An attendant's emergency stop and the reset button below it need a mounting on the front face of a 40 mm wide slotted post, which takes M8 slot nuts on its centre line. Both buttons come in boxes 68 mm square with 2.5 mm floors; taking the middle between them as datum, the boxes are centred 40 mm above and below on the post's line, and each is held by two M4 × 8 screws on a diagonal, 20 mm to the side and 27 mm up or down from the box's centre. Expect a slap of 300 N on the upper button, indoors; three are needed a year.

The boxes are wider than the post and their screws fall right on its edges, so something flat has to go between. I laser-cut it from 6.35 mm 6061-T6 and tap the four M4 holes.

Thickness follows from the screws. After a 2.5 mm box floor, an M4 × 8 has 5.5 mm left, all of it in thread, and its tip stops short of the post.

The plate is 76 mm wide, which leaves 4 mm beside each box. The boxes end 74 mm from the middle. I put the two 9 mm holes for the M8 screws at 90 mm, so a 14 mm button head clears the box by 9 mm. That makes it 210 mm long. A slap on the button goes straight through the plate into the post, so it hardly bends.

The part in CadQuery (millimetres):

```python
"""Stop plate."""

import cadquery as cq

THIN_PLATE = 6.35
CLEAR = {3: 3.4, 4: 4.5, 5: 5.5, 6: 6.6, 8: 9, 12: 13}  # clearance holes
STOP_PLATE = (76, 210)
STOP_PLATE_SCREWS = 180
STOP_FIX = (40, 54)
STOP_BOXES = 80


def stop_fixings(*boxes):
    """Of a box by itself, or of those on the plate: 1 is the upper, -1 the lower."""
    return [(k * STOP_FIX[0] / 2, k * STOP_FIX[1] / 2 + box * STOP_BOXES / 2) for box in boxes or (0,) for k in (-1, 1)]


plate = (
    cq.Workplane("XY")
    .rect(*STOP_PLATE)
    .extrude(THIN_PLATE)
    .edges("|Z")
    .fillet(4)
)
plate = (
    plate.cut(
        cq.Workplane("XY")
        .pushPoints([(0, -STOP_PLATE_SCREWS / 2), (0, STOP_PLATE_SCREWS / 2)])
        .circle(CLEAR[8] / 2)
        .extrude(THIN_PLATE)
    )
    .cut(
        cq.Workplane("XY")
        .pushPoints(stop_fixings(1, -1))
        .circle(4 / 2)
        .extrude(THIN_PLATE)
    )
)

result = plate
```
